Stands weighing up to 600 kg rest on the robot's aluminium lifting plate, and must not slide when it brakes at 1.2 m/s². We need a lining for that plate, 1,000 a year.

The plate's face is 820 × 584 mm. Its ends are bowed to a radius of 500 mm and its corners rounded to 100 mm. In the middle is a screwed-on disc, 300 mm across, which stands 3 mm above the face and is taken off for service. The finished top should be level, so that nothing catches as the robot drives under a stand.

The stand bears on two crosswise steel bearers, 350 mm either side of the middle. Expect dust, grit and some oil.

Holding a stand at 1.2 m/s² takes a friction of only 1.2 / 9.81 = 0.12, but steel on dusty painted aluminium can't be trusted even for that. Rubber can, and NBR stands the oil.

A thickness of 3 mm brings the top level with the disc. The bearers lie well outside the disc, so the mat takes the load even when it is squeezed a little.

I keep the outline 1 mm inside the plate's edge all round, at 818 × 582 mm, so no lip hangs over to be peeled up by a passing stand. The middle hole is 302 mm, which lets the disc come out without touching the rubber. The mat is one flat piece with no screw holes, bonded to the plate, so a steel-rule die cuts it from sheet in one stroke.

The part in FreeCAD (millimetres):

```python
"""Mat."""

import math
import FreeCAD as App
import Part
from FreeCAD import Vector

PLATE_PLAN = (410, 292, 500, 100)
PLATE_TOP = 252
HEIGHT = 255
DISC_D = 300


def polar(radius, angle, about=(0, 0)):
    return about[0] + radius * math.cos(math.radians(angle)), about[1] + radius * math.sin(math.radians(angle))


def plan_arcs(size, inset=0):
    """The tip of a plan, the point where its bow meets the corner, the middle of the corner, and the point where the corner meets the side."""
    length, width, bow, corner = (v - inset for v in size)
    angle = math.degrees(math.asin((width - corner) / (bow - corner)))
    centre = polar(bow - corner, angle, (length - bow, 0))
    return (length, 0), polar(bow, angle, (length - bow, 0)), polar(corner, (angle + 90) / 2, centre), (centre[0], width)


def plan(size, inset=0):
    (length, _), (bx, by), (mx, my), (sx, sy) = plan_arcs(size, inset)
    edges = []
    for k in (1, -1):
        edges += [
            Part.Arc(Vector(k * sx, -k * sy), Vector(k * mx, -k * my), Vector(k * bx, -k * by)).toShape(),
            Part.Arc(Vector(k * bx, -k * by), Vector(k * length, 0), Vector(k * bx, k * by)).toShape(),
            Part.Arc(Vector(k * bx, k * by), Vector(k * mx, k * my), Vector(k * sx, k * sy)).toShape(),
            Part.LineSegment(Vector(k * sx, k * sy), Vector(-k * sx, k * sy)).toShape(),
        ]
    return Part.Face(Part.Wire(edges))


mat = plan(PLATE_PLAN, 1).extrude(Vector(0, 0, HEIGHT - PLATE_TOP))
mat = mat.cut(Part.makeCylinder(DISC_D / 2 + 1, HEIGHT - PLATE_TOP))

result = mat
Part.show(result)
```
